Guide wheel for the bridge carriage and the table of a small CNC router. Twelve go into a machine, which makes 1200 a year.

It rolls along the outside edge of an aluminium rail, in a groove whose mouth is 9.2 mm wide at the surface, closes at 90 degrees and ends in a 6.2 mm neck. The axle is an M5 screw. On it sit two ball bearings, 5 x 16 x 5 mm, with a 1 mm shim between the inner rings. On the bearing faces the outer rings begin at 12.5 mm diameter.

A plunge on the table's corner puts 165 N along the axle. A side cut under the bridge puts about 216 N across it. Speed is low, 42 mm/s. There is no lubrication, and wood dust falls into the groove. Spacers and nuts of up to 11 mm across lie against the inner rings on both sides.

Start from the bearings: a 16 mm outside needs a plastic ring with real wall around it. A 24 mm wheel leaves 4 mm under the rim and 1.8 mm at the sides, where the flanks run down.

Those flanks lie at 45 degrees on either side of a 5.8 mm flat. The flat fits into the 6.2 mm neck, so only the flanks touch. The wheel is 10.2 mm wide, more than the groove's mouth, so they bear over the mouth's full depth.

I turn it from polycarbonate rod. It runs dry on anodised aluminium, and 1200 a year is within reach of a lathe without any mould.

The bore is 15.93 mm, a 0.07 mm press on each bearing. A 1 mm rib between the two, with a 14 mm hole, rests on the outer rings only and takes the 165 N along the axle. The bearings stand 0.4 mm out at each side, so the spacers press on their inner rings and never rub on the wheel.

CAD program (build123d, mm):

```python
"""Large wheel."""

from build123d import *

SHIM_T = 1
BREAK = 0.3
WHEEL_FLAT = 5.8
LARGE_WHEEL = dict(d=24, w=10.2, seat=16, press=0.07, bearing_w=5, rib=14)  # two bearings 625


def turned(outline):
    """A solid of revolution about Z through (radius, z) corners."""
    with BuildPart() as part:
        with BuildSketch(Plane.XZ):
            Polygon(*outline, align=None)
        revolve(axis=Axis.Z)
    return part.part


def v_wheel(d, w, seat, press, bearing_w, rib):
    """The 45 degree flanks run in the slot's mouth. A rib between the two pressed-in bearings keeps the wheel on them."""
    bore = (seat - press) / 2
    side = [(d / 2, WHEEL_FLAT / 2), (d / 2 - (w - WHEEL_FLAT) / 2, w / 2), (bore + BREAK, w / 2), (bore, w / 2 - BREAK), (bore, SHIM_T / 2), (rib / 2, SHIM_T / 2)]
    return turned(side + [(r, -z) for r, z in side[::-1]])


result = v_wheel(**LARGE_WHEEL)
```
